- Provides the threads for an aircraft's landing-leg bolts, so that a leg can be changed from below with no one holding a nut.
- Lies inside an aluminium channel, bonded to its floor. The channel is 64 mm wide inside and 240 mm long; its floor is 6 mm thick.
- Datum: the middle of the channel. Four M10 bolts come up through the floor on the centre line, at ±22 and ±102 mm. They reach 11.5 mm above it.
- Nuts on the channel's side walls, at ±62 mm, come down to 22 mm above the floor.
- In a hard landing each inner bolt pulls down with about 20 kN. The outer ones are nearly unloaded.
- Four a year; damp, salt air.

Four loose nuts would do for the threads but not for the floor. The inner bolts pull 20 kN each in the middle of a 6 mm plate that is held only at its side walls, and it would bend through.

So the bar widens in the middle to a pad of 88 × 62 mm, almost the channel's full width, which takes the pull across to the walls. Bonded together, pad and floor are 18 mm thick. Taken as a simple beam, 20 kN × 64 mm / 4 = 0.32 kN m on the 34 mm left beside each hole gives about 175 MPa.

Toward the outer bolts 22 mm of width is enough, which saves weight. The bar is 12 mm thick, so the bolts fill nearly all of the thread, and it stays well below the side nuts. It is milled from 7075-T6 plate, strong enough for the M10 threads. Left bare, it would pit in the salt air, worst in the threads round the steel bolts, and a leg might then not come off. So it is anodised, about 10 µm thick, before it is bonded in, and the bolts go in greased, at every change of a leg too. The film takes about 0.02 mm off the threads' pitch diameter, which a standard bolt's clearance allows. The bar's underside is masked from the anodising, with the holes left open, as glue holds poorly on a sealed film and pad and floor must bend as one. All corners have an 8 mm radius, so one cutter runs round the outline.

CAD program (CadQuery, mm):

```python
"""Nut bar, anodised 0.01 mm thick, threads too, but not on its underside, which is glued. The bolts go in greased."""

import cadquery as cq

BOW_BOLT_X = (22, 102)
NUT_BAR, NUT_BAR_PAD = (232, 22, 12), (88, 62)  # lets a leg come off from below; its pad takes the inner bolts' pull to the channel's side walls

BOW_BOLTS = [(s * x, 0) for s in (1, -1) for x in BOW_BOLT_X]

pad = cq.Workplane("XY").rect(*NUT_BAR_PAD).extrude(NUT_BAR[2])

bar = (
    cq.Workplane("XY")
    .rect(*NUT_BAR[:2])
    .extrude(NUT_BAR[2])
    .union(pad)
    .edges("|Z")
    .fillet(8)
    .faces(">Z")
    .workplane(origin=(0, 0, 0))
    .pushPoints(BOW_BOLTS)
    .hole(10)
)

result = bar
```
